In a surge arrester's plug, two 34 mm square varistors lie face to face with the other pole's plate between them. This electrode feeds the first varistor, passes half the current on to the second, and carries the solder joint that melts at 138 °C when a varistor overheats.

Datum: the face soldered to the first varistor, at the varistor's centre.
- The varistor needs a 1.5 mm bare margin.
- The melting joint, 7 × 12 mm, is centred 2.7 mm forward, on a plane 1.1 mm outward.
- A plastic wall lies 0.4 to 1.4 mm outward, with a 10.2 × 15.2 mm opening round the joint. A slider later passes 1.5 mm outward.
- The second varistor's electrode has an upright flange, 24 mm wide, 20.45 mm forward. It ends 1.1 mm inward of the datum. The stack's thickness varies.
- The other pole's plate ends 15.5 mm forward; keep 1.5 mm away.

Surges reach 39,000 A²s. The stack is set in epoxy. Make 40,000 a year.

Heat from an ageing varistor must reach the joint quickly, so the electrode is copper: 0.4 mm strip, pressed and tinned.

- **Plate:** 31 mm square, which leaves the 1.5 mm margin on the 34 mm varistor, except at the front: there the flange's strip crosses it, 24 mm wide and unsoldered. From the strip, down the varistor's 2 mm edge and over the bare margin of its other face, it is still 2 + 1.5 = 3.5 mm to the other pole's plate, where 1.5 mm is asked.
- **Pad:** the joint lies inside the wall's opening, so an 8 × 13 mm pad is embossed 0.7 mm outwards with 45° sides. It stays 0.3 mm below the wall's outer face, and the slider can pass over it. The hollow behind it costs 9.4 × 14.4 = 135 mm² of the plate's 961 mm² of contact.
- **Flange:** a 24 mm wide strip runs forward and turns inwards, 4.5 mm clear of the other pole's plate. It laps the second electrode's flange by 3 mm. The two slide along each other before soldering, so a thicker or thinner stack still fits.
- **Section:** the flange has 9.6 mm². Half the surge current warms it by 39,000 / 4 × 1.75e-8 / ((9.6e-6)² × 3.45e6) = 0.5 K.

The part in OpenSCAD (millimetres):

```openscad
// Outer electrode.
// The brief's datum is at [VARISTOR_X, OUTER_Y + PLATE_T / 2, 0] = [28.8, 0.9, 0]; +x is forward and -y outward.

$fn = 96;

WIDTH = 17.5;
HALF = WIDTH / 2;
BLADE_T = 1;
BLADE_R = 0.8;
VARISTOR_T = 2;
VARISTOR_X = 28.8;
FILM = 0.05;
PLATE = 31;
PLATE_T = 0.4;
BRIDGE_W = 24;
BRIDGE_X = 49;
BRIDGE_LAP = 3;
PARTITION = 1;
TRAY_END = 51.4;
JOINT_X = 31.5;
JOINT_L = 8;
JOINT_W = 13;
JOINT_R = 1;
PAD_H = 0.7;
OUTER_Y = (PARTITION + PLATE_T) / 2;
CENTRE_Y = OUTER_Y + VARISTOR_T + 2 * FILM + (PLATE_T + BLADE_T) / 2;
eps = 0.01;

function arc(c, r, from, to, n = $fn / 4) =
    [for (i = [0 : n]) let (a = from + (to - from) * i / n) c + r * [cos(a), sin(a)]];

module block(x, y, z) {
    translate([x[0] + x[1], y[0] + y[1], z[0] + z[1]] / 2)
        cube([abs(x[1] - x[0]), abs(y[1] - y[0]), abs(z[1] - z[0])], center = true);
}

// Section of the bent strip.
// The two outer plates are laid on face to face; their flanges lap, whatever the stack's thickness.
module strip() {
    t = PLATE_T / 2;
    start = VARISTOR_X - PLATE / 2;
    end = CENTRE_Y + BRIDGE_LAP / 2;
    bend = [BRIDGE_X - t - BLADE_R, OUTER_Y + t + BLADE_R];
    polygon(concat(
        [[start, OUTER_Y - t]],
        arc(bend, BLADE_R + PLATE_T, -90, 0),
        [[BRIDGE_X + t, end], [BRIDGE_X - t, end]],
        arc(bend, BLADE_R, 0, -90),
        [[start, OUTER_Y + t]]
    ));
}

module plate() {
    difference() {
        linear_extrude(PLATE, center = true) strip();
        for (s = [-1, 1])
            block([VARISTOR_X + PLATE / 2, TRAY_END], [-HALF, HALF], [s * BRIDGE_W / 2, s * PLATE]);
    }
}

// Rounded pad with 45 degree flanks; it narrows from y toward -y.
module pad(y) {
    translate([JOINT_X, y + eps, 0])
        rotate([90, 0, 0])
            hull()
                for (i = [-1, 1], j = [-1, 1])
                    translate([i * (JOINT_L / 2 - JOINT_R), j * (JOINT_W / 2 - JOINT_R), 0])
                        cylinder(h = PAD_H + eps, r1 = JOINT_R + PAD_H + eps, r2 = JOINT_R);
}

// embossed pad for the thermal joint
difference() {
    union() {
        plate();
        pad(PARTITION / 2);
    }
    pad(PARTITION / 2 + PLATE_T);
}
```
